Inner half of a gearmotor's housing. Datum: wheel axis, with z = 0 on the chassis wall, z inward and x toward the motor.

- Cover meets it at z = 5.5: dowels of 1.6 mm at (20.5, ±8.9), 2.2 mm tapping screws at (28.4, ±7.8).
- Motor: can 20.1 mm, flats 15.1 mm apart facing ±x, front at z = 14 on x = 23.25. Its 6.1 mm boss and 5.8 mm pinion lead. A soft strap with 3.2 mm square windows holds it in.
- Turning axle, 2 mm, at x = 0. Fixed pin, 2 mm, at x = 12, ending at z = 13.5.
- Gears reach 9.35 mm radius; backs at z = 10.5 (x = 0) and 12 (x = 12).
- M2.5 mounting screws at (-8.5, ±8.5).
- Room: y = ±11.9; a shaft end turns from z = 17.
- Axle load: 11 N running, 25 N in turns, 41 N standing. Pushes on the wheel reach the gear at x = 0.
- 24,000 a year, greased.

Housing, motor mount and bearing can be one ABS moulding, which pays at 24,000 a year. The shell is 44 x 23 mm with a 1.2 mm floor.

A sleeve 15 mm long takes the can by its flats, so the motor can't turn. It has 0.15 mm of play. The 6.2 mm hole in its floor centres the boss and lets the pinion through. Two ramped lugs outside catch the strap, and slides in the mould form their hooks.

The axle runs in a 2.1 mm plain bore. The floor alone would be too short a bearing, so a boss stands 2.5 mm out behind and 2.2 mm inward. That gives 5.9 mm, and 11 N is then about 0.95 MPa. The inner end of the boss also takes the gear's thrust. Five ribs back it up on the side away from the pin, where no other gear runs.

The pin is pressed in 0.03 mm tight, and a 1.2 mm vent lets trapped grease out.

The part in FreeCAD (millimetres):

```python
"""Gear case."""

import math
import FreeCAD as App
import Part
from FreeCAD import Vector

MODULE = 0.5
STAGES = ((9, 36, 0.4), (12, 36, 0.3), (16, 32, 0.1), (16, 32, 0.1))
PIN_X = MODULE * sum(STAGES[1][:2]) / 2
MOTOR_X = PIN_X + MODULE * sum(STAGES[0][:2]) / 2
FIRST_GEAR_Z = (8.8, 10.9, 12)  # pinion's end, shoulder, wheel's back
SECOND_GEAR_Z = (6, 9.1, 10.5)
END_PLAY = 0.1
PIN_D = 2
PIN_L = 14
PIN_CHAMFER = 0.2
PIN_Z = -0.5
BORE_PLAY = 0.1  # gears, wheel bearings and motor boss: no mesh opens by more than 0.15, at a contact ratio of 1.15 or more
PIN_PRESS = 0.03  # the gear pin in case and cover
SEAT_PLAY = 0.15  # the motor's can in its sleeve
CASE_NOSE, CASE_L, CASE_W, CASE_T = 11.7, 44, 23, 14
GEAR_ROOM_R = 9.9
CASE_WALL, CASE_CORNER_R, CASE_EDGE_R, CASE_FLOOR_R = 1.2, 2.5, 0.6, 0.4
CASE_SPLIT = 5.5
DRAFT, CORE_DRAFT = 0.6, 1
MOUNT_X, MOUNT_Y, MOUNT_HOLE = -8.5, 8.5, 2.9
CASE_SCREW_X, CASE_SCREW_Y = 28.4, 7.8
CASE_SCREW_BOSS = 6.6
CASE_SCREW_PILOT = 1.8
DOWEL_X = 20.5
DOWEL_Y = 8.9
DOWEL_D = 1.6
DOWEL_BOSS = 3.8
DOWEL_PLAY = 0.1
PIN_VENT = 1.2  # lets the grease out of the pin's seat
PIN_BOSS = 4.4
AXLE_BOSS = 4.6
AXLE_BOSS_OUT = 2.5  # the inner bearing stands out of the case's back
FLOOR_RIBS, FLOOR_RIB_T, FLOOR_RIB_CLEAR = 5, 1, 0.4  # from the axle's boss, over the second gear: they take the push on the wheel
SLEEVE_L, SLEEVE_WALL = 15, 1.25
LUG_Z, LUG_L, LUG_W, LUG_H = 8, 3, 3, 1.2  # its foot above the case's face, its length, width and height
MOTOR_D = 20.1
MOTOR_FLATS = 15.1
MOTOR_BOSS_D = 6.1


def slope(degrees):
    return math.tan(math.radians(degrees))


def two_flats(d, flats, z, height, angle=DRAFT):
    """A round prism with two flats across x, on the motor's axis, that narrows upwards; with a negative angle it widens."""
    inset = height * slope(angle)
    cone = Part.makeCone(d / 2, d / 2 - inset, height, Vector(MOTOR_X, 0, z))
    low, high = flats / 2, flats / 2 - inset
    section = [Vector(MOTOR_X + x, -d, z + h) for x, h in ((-low, 0), (low, 0), (high, height), (-high, height))]
    between = Part.Face(Part.makePolygon(section + section[:1])).extrude(Vector(0, 2 * d, 0))
    return cone.common(between)


def circles(part, radius, z):
    """The round edges of that radius at that height."""
    return [e for e in part.Edges if isinstance(e.Curve, Part.Circle)
            and abs(e.Curve.Radius - radius) < 1e-3 and abs(e.Curve.Center.z - z) < 1e-3]


def fillet_polyline(points, radii):
    """The edges of an open line with square corners, each rounded to its radius."""
    edges = []
    start = points[0]
    for before, corner, after, r in zip(points, points[1:], points[2:], radii):
        u, v = (before - corner).normalize(), (after - corner).normalize()
        middle = corner + (u + v) * (r * (1 - math.sqrt(0.5)))
        edges.append(Part.LineSegment(start, corner + u * r).toShape())
        edges.append(Part.Arc(corner + u * r, middle, corner + v * r).toShape())
        start = corner + v * r
    edges.append(Part.LineSegment(start, points[-1]).toShape())
    return edges


def drafted(outline, z, height, angle=DRAFT):
    """A prism along z that narrows away from its outline."""
    return Part.makeLoft([outline(z), outline(z + height, -height * slope(angle))], True, True)


def cored_hole(d, depth, x, y):
    """What a tapered core pin leaves, from its mouth at the parting face."""
    return Part.makeCone(d / 2, d / 2 - depth * slope(DRAFT), depth, Vector(x, y, CASE_SPLIT))


def case_outline(z, grown=0.0):
    x0, x1 = -CASE_NOSE - grown, CASE_L - CASE_NOSE + grown
    y, r = CASE_W / 2 + grown, CASE_CORNER_R + grown
    points = [Vector(x0 + r, -y, z), Vector(x1, -y, z), Vector(x1, y, z), Vector(x0, y, z), Vector(x0, -y + r, z)]
    k = r * (1 - math.sqrt(0.5))
    corner = Part.Arc(points[-1], Vector(x0 + k, -y + k, z), points[0]).toShape()
    return Part.Wire(fillet_polyline(points, [r] * 3) + [corner])


def gear_room(z, grown=0.0):
    """Round about the output wheel, and narrowed by the bosses of dowels and screws."""
    half, end = GEAR_ROOM_R + grown, CASE_L - CASE_NOSE - CASE_WALL + grown
    boss_x, boss_y = CASE_SCREW_X - CASE_SCREW_BOSS / 2 + grown, CASE_SCREW_Y - CASE_SCREW_BOSS / 2 + grown
    dowel_x = DOWEL_X - DOWEL_BOSS / 2 + grown, DOWEL_X + DOWEL_BOSS / 2 - grown
    dowel_y = DOWEL_Y - DOWEL_BOSS / 2 + grown
    side = [(0, half), (dowel_x[0], half), (dowel_x[0], dowel_y), (dowel_x[1], dowel_y), (dowel_x[1], half),
            (boss_x, half), (boss_x, boss_y), (end, boss_y)]
    points = [Vector(x, y, z) for x, y in side] + [Vector(x, -y, z) for x, y in reversed(side)]
    outer, inner = 1 + grown, 1 - grown
    radii = [outer, inner, inner, outer, outer, inner, outer]
    arc = Part.Arc(points[-1], Vector(-half, 0, z), points[0]).toShape()
    return Part.Wire(fillet_polyline(points, radii + radii[::-1]) + [arc])


def case_half(depth):
    """An open shell from the parting face up to that depth."""
    half = drafted(case_outline, CASE_SPLIT, depth)
    half = half.makeFillet(CASE_EDGE_R, [e for e in half.Edges if e.CenterOfMass.z > CASE_SPLIT + depth - 1e-3])
    room_h = depth - CASE_WALL
    room = drafted(gear_room, CASE_SPLIT, room_h, CORE_DRAFT)
    room = room.makeFillet(CASE_FLOOR_R, [e for e in room.Edges if e.CenterOfMass.z > CASE_SPLIT + room_h - 1e-3])
    half = half.cut(room)
    for y in (MOUNT_Y, -MOUNT_Y):
        half = half.cut(cored_hole(MOUNT_HOLE, depth, MOUNT_X, y))
    return half


def sleeve_face(height):
    """Half the width over the sleeve's flats at that height above the case."""
    return (MOTOR_FLATS + SEAT_PLAY) / 2 + SLEEVE_WALL - height * slope(DRAFT)


floor = CASE_T - CASE_WALL
pocket = MOTOR_D + SEAT_PLAY, MOTOR_FLATS + SEAT_PLAY
axle_r, pin_r, boss_r = (PIN_D + BORE_PLAY) / 2, (PIN_D - PIN_PRESS) / 2, (MOTOR_BOSS_D + BORE_PLAY) / 2

case = case_half(CASE_T - CASE_SPLIT)
sleeve = two_flats(*[d + 2 * SLEEVE_WALL for d in pocket], CASE_T - CASE_EDGE_R, SLEEVE_L + CASE_EDGE_R)
case = case.fuse(sleeve).removeSplitter()
case = case.cut(two_flats(*pocket, CASE_T, SLEEVE_L, -DRAFT))

added = []
for side in (1, -1):  # lugs for the strap, with a ramp
    wall, root = sleeve_face(LUG_Z), sleeve_face(LUG_Z) - SLEEVE_WALL / 2
    hook = (root, 0), (wall + LUG_H, 0), (wall + LUG_H, LUG_L / 3), (wall - LUG_H / 8, LUG_L), (root, LUG_L)
    points = [Vector(MOTOR_X + side * x, -LUG_W / 2, CASE_T + LUG_Z + z) for x, z in hook[::side]]
    added.append(Part.Face(Part.makePolygon(points + points[:1])).extrude(Vector(0, LUG_W, 0)))
for x, d, end in ((0, AXLE_BOSS, SECOND_GEAR_Z[2]), (PIN_X, PIN_BOSS, FIRST_GEAR_Z[2])):  # thrust bosses
    added.append(Part.makeCylinder(d / 2, floor - end - END_PLAY, Vector(x, 0, end + END_PLAY)))
# with its thrust boss, the wheel's inner bearing
added.append(Part.makeCylinder(AXLE_BOSS / 2, AXLE_BOSS_OUT, Vector(0, 0, CASE_T)))
rib_z = SECOND_GEAR_Z[2] + FLOOR_RIB_CLEAR
for i in range(FLOOR_RIBS):
    rib = Part.makeBox(GEAR_ROOM_R, FLOOR_RIB_T, floor - rib_z, Vector(0, -FLOOR_RIB_T / 2, rib_z))
    rib.rotate(Vector(0, 0, 0), Vector(0, 0, 1), 90 + i * 180 / (FLOOR_RIBS - 1))
    added.append(rib)
case = case.multiFuse(added).removeSplitter()

for x, r in ((0, axle_r), (PIN_X, PIN_VENT / 2), (MOTOR_X, boss_r)):
    case = case.cut(Part.makeCylinder(r, CASE_T + SLEEVE_L, Vector(x, 0, 0)))
case = case.cut(Part.makeCylinder(pin_r, PIN_L, Vector(PIN_X, 0, PIN_Z)))
mouths = circles(case, axle_r, SECOND_GEAR_Z[2] + END_PLAY) + circles(case, pin_r, FIRST_GEAR_Z[2] + END_PLAY)
case = case.makeChamfer(PIN_CHAMFER, mouths)
for side in (1, -1):
    case = case.cut(cored_hole(CASE_SCREW_PILOT, floor - CASE_SPLIT, CASE_SCREW_X, side * CASE_SCREW_Y))
    case = case.cut(cored_hole(DOWEL_D + DOWEL_PLAY, floor - CASE_SPLIT, DOWEL_X, side * DOWEL_Y))

result = case.removeSplitter()
Part.show(result)
```
